Pairs of plates enclose the tracks of a small robot. This part ties two plates together, and in most places it is also the fixed axle of a plastic support roller.

- Distance between the plates: 44 mm.
- The plates are 2 or 8 mm thick, with 5.5 mm holes. M5 screws enter from outside by up to 10 mm.
- The roller has a 12.2 mm bore, 23 mm long, at the middle.
- Worst load: half the loaded robot on one roller at a step's edge, 270 N across the axis.
- The roller turns on it dry, in dust, at up to 0.15 m/s.
- 180 a year.

The roller's bore asks for a 12 mm axle, and that is strong enough: as a point load in the middle, 270 N gives 270 x 11 = 2,970 N mm, and 17.5 MPa in the solid section. Aluminium will do, so I take 6061 bar at its stock diameter and only face, chamfer and tap it.

The length is 44 mm, square at both ends, because these faces set the distance between the plates. Each end has an M5 thread 12 mm deep, 2 more than the longest screw enters. The two drilled holes stop 14 mm apart, so the middle stays solid where the bending is greatest.

Bare aluminium would wear under a dry roller in dust. Hard anodising gives the surface its wear resistance, and the threads are masked.

The model, in build123d:

```python
"""Spacer."""

import math
from build123d import *

SPACER_D = 12
SPACER_L = 44
COARSE = {3: 0.5, 4: 0.7, 5: 0.8, 6: 1, 8: 1.25}
Z = Vector(0, 0, 1)
BASE = (Align.CENTER, Align.CENTER, Align.MIN)


def half_section(*corners):
    """The half section of a round piece from (diameter, z) corners; a third number is the corner's chamfer."""
    spots, points = [Vector(c[0] / 2, c[1]) for c in corners], []
    for i, (corner, here) in enumerate(zip(corners, spots)):
        near = (spots[i - 1], spots[(i + 1) % len(spots)])
        points += [here + (p - here).normalized() * corner[2] for p in near] if len(corner) > 2 else [here]
    with BuildSketch(Plane.XZ) as section:
        with BuildLine():
            Polyline(*[p for p, q in zip(points, points[1:] + points) if (p - q).length > 1e-6], close=True)
        make_face()
    return section.sketch


def drill(spots, d, depth, way=-Z):
    """Holes from the spots along way."""
    with Locations(*[Plane(Vector(*p), z_dir=way) for p in spots]):
        Cylinder(d / 2, depth, align=BASE, mode=Mode.SUBTRACT)


def tap(spots, size, depth, way=-Z):
    """Blind tapped holes, drilled three pitches deeper."""
    drill(spots, size, depth, way)
    drill(spots, round(size - COARSE[size], 1), depth + math.ceil(3 * COARSE[size]), way)


length = SPACER_L

with BuildPart() as part:
    revolve(half_section((0, 0), (SPACER_D, 0, 0.5), (SPACER_D, length, 0.5), (0, length)), Axis.Z)
    tap([(0, 0, 0)], 5, 12, Z)
    tap([(0, 0, length)], 5, 12)

result = part.part
```
